Owners lift the dust bin out of a robot vacuum cleaner by this handle, which otherwise lies flat under the lid. All sizes count from its hinge axis. Two lugs have inner faces 62.3 mm either side of the middle, and 1.5 mm steel pins project inward from them to 55.5 mm. The bin's top lies 2 mm below the axis, and the lid's ribs 2.5 mm above. A finger hollow 44 mm wide and 10 deep begins 30 mm behind the axis and ends at 58. The handle swings 135°. The full bin weighs about 0.3 kg, and freeing it from its magnets may take a pull of 10 N. We build 60,000 cleaners a year.

Only 4.5 mm of height is free, so the handle is a flat bow 4 mm thick, moulded in ABS.

It is 124 mm wide and reaches 36 mm behind the axis. The grip is 11 mm deep and its rear edge overhangs the hollow by 6 mm, enough for a fingertip to flip it up. Raised, it leaves an opening 108 mm wide that reaches 25 mm above the axis, which takes four fingers.

Pulled at the middle with 10 N across a span of 116 mm, the grip sees 290 N mm. Even bent the weak way, over its 4 mm thickness, that is 290 / 29 = 10 MPa, a quarter of what ABS bears.

Each leg ends in a round barrel of 4 mm, flush with the bow, so no corner digs into the bin's top as it turns. The 1.7 mm pin holes end inside the legs: the pins can't wander inward, and each holds over 6.5 mm.

The part in FreeCAD (millimetres):

```python
"""Bin handle."""

import FreeCAD as App
import Part
from FreeCAD import Vector

SIDES = (1, -1)  # right, left
BIN_X = 69.5
HANDLE_X = 62
HANDLE_REACH = 36
HANDLE_GRIP = 11
HANDLE_T = 4
HANDLE_PIN_D = 1.5
HANDLE_PIN_L = 14


def round_corners(solid, y, radius):
    """Fillet the upright edges at y; the solid is centred on z = 0."""
    edges = [e for e in solid.Edges
             if abs(e.CenterOfMass.z) < 1e-6 and abs(e.CenterOfMass.y - y) < 1e-6]
    return solid.makeFillet(radius, edges)


half, leg = HANDLE_T / 2, HANDLE_X - 8
corners = [(HANDLE_X, 0), (HANDLE_X, -HANDLE_REACH), (-HANDLE_X, -HANDLE_REACH), (-HANDLE_X, 0),
           (-leg, 0), (-leg, HANDLE_GRIP - HANDLE_REACH), (leg, HANDLE_GRIP - HANDLE_REACH), (leg, 0)]
plan = Part.makePolygon([Vector(x, y, -half) for x, y in corners + corners[:1]])
handle = Part.Face(plan).extrude(Vector(0, 0, HANDLE_T))
handle = round_corners(handle, -HANDLE_REACH, 14)
handle = round_corners(handle, HANDLE_GRIP - HANDLE_REACH, 7)

# half-round leg ends
ends = []
for side in SIDES:
    x = side * leg
    bottom, top = Vector(x, 0, -half), Vector(x, 0, half)
    arc = Part.Arc(bottom, Vector(x, half, 0), top).toShape()
    line = Part.LineSegment(top, bottom).toShape()
    ends.append(Part.Face(Part.Wire([arc, line])).extrude(Vector(side * (HANDLE_X - leg), 0, 0)))
handle = handle.multiFuse(ends).removeSplitter()

# pin holes
pin_x = BIN_X - HANDLE_PIN_L - 0.3
for side in SIDES:
    handle = handle.cut(Part.makeCylinder((HANDLE_PIN_D + 0.2) / 2, HANDLE_X - pin_x,
                                          Vector(side * pin_x, 0, 0), Vector(side, 0, 0)))

result = handle
Part.show(result)
```
